This gear drives the output wheel of a pump motor, so it carries the heaviest tooth load of any gear that turns on a pin.

Requirements (heights from the plate below):
- Runs on a fixed, hardened 2.0 mm pin at 9 to 11 rpm, with no service.
- Driven at 12.6 mm centres by an 11-tooth pinion, module 0.6, shift +0.35, face 1.5 to 5.2.
- Drives, at 12.9 mm centres, a 30-tooth wheel, module 0.6, shift -0.35, face 5.7 to 9.2, with 33 N at the teeth. A stalled pump doubles this.
- The output shaft, on that wheel's axis, is 5.6 mm thick beside this gear.
- Cover at 10.0; float 0.3 mm.
- Yearly need: 300,000. Pressure angle 20°.

The load decides the material. 33 N / (3.5 × 0.6) is 16 MPa, and with a form factor near 0.26 for 13 teeth the root sees about 60 MPa, twice that in a stall. A plastic tooth of this size would not last. Hardened sintered steel does, and oil soaked into its pores lets the gear be its own bearing on the pin.

Powder pressing wants straight walls and few levels, so there is no draft. The stack is a short hub, a wheel from 1.6 to 4.8, a pinion from 4.8 to 9.5 and a short hub up to 9.7.

The centres give 42 - 11 = 31 teeth on the wheel and 43 - 30 = 13 on the pinion. The wheel's tips pass the output shaft with 0.4 mm to spare.

The hubs have a 2.6 mm radius, which leaves about 1.5 mm of wall round the 2.1 mm bore.

CAD program (CadQuery, mm):

```python
"""Fourth gear."""

from math import acos, cos, degrees, pi, radians, sin, tan
import cadquery as cq


def polar(r, angle):
    return (r * cos(radians(angle)), r * sin(radians(angle)))


SHEET = 1.0
PLATE_Z = 12.0
DECK_Z = PLATE_Z + SHEET
COVER_Z = 23.0
MESHES = [(0.4, 13, 40), (0.4, 16, 37), (0.5, 11, 29), (0.6, 11, 31), (0.6, 13, 30)]  # module, pinion, wheel
PRESSURE_ANGLE, SHIFT, BACKLASH = radians(20), 0.35, 0.2  # shift and backlash in modules
PINION_Z = [(1.1, 3.7), (3.3, 9.5), (4.8, 8.0), (1.5, 5.2), (4.8, 9.5)]  # above the pole plate
WHEEL_Z = [(1.7, 3.3), (8.0, 9.4), (5.2, 7.6), (1.6, 4.8), (5.7, 9.2)]
END_FLOAT = 0.3
GEAR_PLAY = 0.1
STOUT_HUB_R = 2.6
HUB_TOP = COVER_Z - DECK_Z - END_FLOAT
PIN_D = 2.0


def gear_rim(module, teeth, shift, low, high):
    """Involute teeth with round roots, the first tooth on +x."""
    pitch = module * teeth / 2
    base, tip, root = pitch * cos(PRESSURE_ANGLE), pitch + module * (1 + shift), pitch - module * (1.25 - shift)

    def half_angle(r):
        roll = acos(min(1, base / r))
        at_pitch = (pi / 2 + 2 * shift * tan(PRESSURE_ANGLE) - BACKLASH / 2) / teeth
        return degrees(at_pitch + tan(PRESSURE_ANGLE) - PRESSURE_ANGLE - tan(roll) + roll)

    foot = root + 0.25 * module
    radii = [foot + (tip - foot) * k / 4 for k in range(5)]
    step = 360 / teeth
    outline = cq.Workplane("XY", origin=(0, 0, low)).moveTo(*polar(foot, -half_angle(foot)))
    for k in range(teeth):
        rising = [polar(r, k * step - half_angle(r)) for r in radii]
        falling = [polar(r, k * step + half_angle(r)) for r in radii[::-1]]
        outline = (
            outline.spline(rising[1:], includeCurrent=True)
            .lineTo(*falling[0])
            .spline(falling[1:], includeCurrent=True)
            .threePointArc(polar(root, (k + 0.5) * step), polar(foot, (k + 1) * step - half_angle(foot)))
        )
    return outline.close().extrude(high - low)


def pinion(mesh):
    return gear_rim(MESHES[mesh][0], MESHES[mesh][1], SHIFT, *PINION_Z[mesh])


def wheel(mesh):
    return gear_rim(MESHES[mesh][0], MESHES[mesh][2], -SHIFT, *WHEEL_Z[mesh])


stage = 4
foot = 0
hub_r = STOUT_HUB_R

gear = (
    cq.Workplane("XY", origin=(0, 0, foot))
    .circle(hub_r)
    .extrude(HUB_TOP - foot)
    .union(wheel(stage - 1))
    .union(pinion(stage))
    .faces(">Z")
    .workplane(origin=(0, 0, HUB_TOP))
    .hole(PIN_D + GEAR_PLAY)
)

result = gear
```
